This wheel drives the rubber track of a small robot, at about 85 rpm and up to 1.5 N m when the track jams. The track is a 3 mm belt with 4 mm lugs outside and 12 mm round holes at 25.4 mm pitch; the axle runs 54.5 mm above the floor. The wheel sits on a 22 mm hub with a pilot 9.4 mm in diameter and 2.5 mm long. Four 4-40 × 1/2 in screws on a 16.7 mm circle enter the hub's threads, which are 8 mm deep. Grit and water reach everything. Yearly need: 200.

Taking belt and lugs off the axle height leaves a root radius of 47.5 mm. Twelve teeth at 25.4 mm pitch have a pitch radius of 48.5 mm, which falls inside the belt, so 12 is the count that fits.

The teeth taper from 7 mm to 1 mm, so they enter and leave the holes freely. They end at a radius of 54 mm, 0.5 mm short of the floor. A jam puts 1.5 / 0.0485 = 31 N on the teeth. Even on one tooth, 3 mm up, that bends the foot to 31 × 3 / 52 = 1.8 MPa, which is little for HDPE.

HDPE sheet of 6.35 mm runs quietly on rubber, does not rust, and lets half of each 12.7 mm screw reach into the hub. A router cuts the wheel in one set-up, and the 1.7 mm radius at each tooth's foot is the cutter's. A small countersink leads the 9.45 mm bore onto the pilot.

The model, in build123d:

```python
"""Drive sprocket."""

import math
from build123d import *

TEETH = 12
ROOT_R, TIP_R, TOOTH_BASE, TOOTH_TIP = 47.5, 54, 7, 1
TOOTH_ROOT_R = 1.7  # the router's radius at the foot of each tooth
WHEEL_T = 6.35
WHEEL_PCD, WHEEL_HOLE_D, WHEEL_BORE = 16.7, 3, 9.45


def polar(r, angle):
    return r * math.cos(math.radians(angle)), r * math.sin(math.radians(angle))


WHEEL_HOLES = [polar(WHEEL_PCD / 2, 90 * k) for k in range(4)]


def sprocket_outline():
    foot = math.sqrt(ROOT_R**2 - TOOTH_BASE**2 / 4)
    with BuildSketch() as outline:
        Circle(ROOT_R)
        with PolarLocations(0, TEETH):
            Polygon((foot, -TOOTH_BASE / 2), (TIP_R, -TOOTH_TIP / 2), (TIP_R, TOOTH_TIP / 2), (foot, TOOTH_BASE / 2), align=None)
        fillet([v for v in outline.vertices() if math.hypot(v.X, v.Y) < ROOT_R + 0.1], TOOTH_ROOT_R)
    return outline.sketch


with BuildPart() as wheel:
    extrude(sprocket_outline(), WHEEL_T)
    with Locations(Plane.YX):
        CounterSinkHole(WHEEL_BORE / 2, WHEEL_BORE / 2 + 0.3, counter_sink_angle=90)
    with Locations(*WHEEL_HOLES):
        Hole(WHEEL_HOLE_D / 2)

result = wheel.part
```
